The rotor of a wet-running pump turns at 3,000 rpm on a fixed shaft, day and night for three years. Your part joins its magnet to its impeller and is the bearing.

Zero is the magnet's middle. The ferrite magnet is 16 mm thick and 25 long, with an 8 mm hole that has two flats 6.5 mm apart. The steel shaft is 2.95 mm. Thrust washers, 7 mm wide, leave 51.5 mm between them, from -36.5 to +15. The well is 17.4 mm wide.

The impeller occupies -35.5 to -23. Its bore is 6.0 mm, widening upward to 6.3. In its upper face is a pocket 3 mm deep, 4.3 mm in radius, over 170 degrees. It must snap on, turn freely for 120 degrees, then be driven either way with up to 17 mNm.

100,000 a year. Quiet running matters.

Acetal runs well on steel in water and is springy enough for a snap. I mould the sleeve straight through the magnet: the flats key it, and a 10 mm flange at each end locks it.

The bearing is reamed to 3.03 mm over 28 mm, through the whole magnet. That leaves 0.08 mm for a water film and for the acetal to swell; more would let the rotor knock. Below it the bore opens from 3.3 to 3.8 mm, so the neck can give when the impeller goes on. The sleeve is 50.5 mm long, with 1 mm of end float.

The neck is 5.75 mm at its lower end, and a 6.5 mm barb holds the impeller with 0.3 mm of end play. A rib of 50 degrees sits in the 170 degree pocket and leaves 120 free. At 17 mNm it bears 17 / 3.5 = 4.9 N on about 2.4 mm2, or 2 MPa.

CAD program (FreeCAD, mm):

```python
"""Rotor sleeve."""

import math

import FreeCAD as App
import Part
from FreeCAD import Vector

DRAFT = 0.6
PLAY = 0.3
BEARING_D, BEARING_L, RELIEF_D, RUNNING_PLAY = 3.03, 28, 3.3, 0.25  # 0.08 of play for the water film, and for the acetal to swell
BUSH_H = 6
BUSH_Z = -11
WASHER_T = 0.5
MAGNET_HOLE = 8
MAGNET_FLATS = 6.5
MAGNET_Z = 19.5
MAGNET_H = 25
NECK_D, BARB_D, BARB_H, FLANGE_D, FLANGE_H = 6, 6.5, 1, 10, 1.5
IMPELLER_H = 12.5
DRIVE_R = 4.3
DRIVE_H = 3
DRIVE_ARC = 50
ROTOR_Z = BUSH_Z + BUSH_H + WASHER_T
IMPELLER_Z = ROTOR_Z + BARB_H
IMPELLER_TOP = IMPELLER_Z + IMPELLER_H
MAGNET_MID = MAGNET_Z + MAGNET_H / 2
ROTOR_TOP = MAGNET_Z + MAGNET_H + FLANGE_H


def rise(length, angle=DRAFT):
    return length * math.tan(math.radians(angle))


def turned(*points):
    """A round body: points are (radius, z)."""
    profile = Part.makePolygon([Vector(r, 0, z) for r, z in points + points[:1]])
    return Part.Face(profile).revolve(Vector(0, 0, 0), Vector(0, 0, 1), 360)


def magnet_hole():
    """Two flats key the sleeve in the magnet."""
    flats = Part.makeBox(2 * MAGNET_HOLE, MAGNET_FLATS, MAGNET_H, Vector(-MAGNET_HOLE, -MAGNET_FLATS / 2, MAGNET_Z))
    return Part.makeCylinder(MAGNET_HOLE / 2, MAGNET_H, Vector(0, 0, MAGNET_Z)).common(flats)


def sector(radius, start, arc, bottom, top):
    body = Part.makeCylinder(radius, top - bottom, Vector(0, 0, bottom), Vector(0, 0, 1), arc)
    return body.rotated(Vector(0, 0, 0), Vector(0, 0, 1), start)


def sleeve_bore():
    # The bearing runs through the magnet; below it the bore clears the shaft, so that the barb can give
    step, relief, bearing = ROTOR_TOP - BEARING_L, RELIEF_D / 2, BEARING_D / 2
    return turned((0, ROTOR_Z), (relief + rise(step - ROTOR_Z), ROTOR_Z), (relief, step), (bearing, step), (bearing, ROTOR_TOP), (0, ROTOR_TOP))


def make_sleeve():
    # Moulded through the magnet, whose middle is its origin; the impeller snaps over the barb and is driven by the rib
    neck, barb, flange, shoulder = (NECK_D - RUNNING_PLAY) / 2, BARB_D / 2, FLANGE_D / 2, IMPELLER_TOP + PLAY
    body = turned((0, ROTOR_Z), (neck - 0.05, ROTOR_Z), (barb, IMPELLER_Z - 0.3), (barb, IMPELLER_Z), (neck, IMPELLER_Z), (neck + rise(IMPELLER_H), shoulder),
                  (DRIVE_R - 0.2, shoulder), (DRIVE_R - 0.1, MAGNET_Z - FLANGE_H), (flange, MAGNET_Z - FLANGE_H), (flange, MAGNET_Z), (0, MAGNET_Z))
    body = body.multiFuse([
        magnet_hole(),
        Part.makeCylinder(flange, FLANGE_H, Vector(0, 0, MAGNET_Z + MAGNET_H)),
        sector(DRIVE_R - PLAY, -DRIVE_ARC / 2, DRIVE_ARC, shoulder - DRIVE_H, shoulder),
    ])
    return body.cut(sleeve_bore()).removeSplitter().translated(Vector(0, 0, -MAGNET_MID))


result = make_sleeve()
Part.show(result)
```
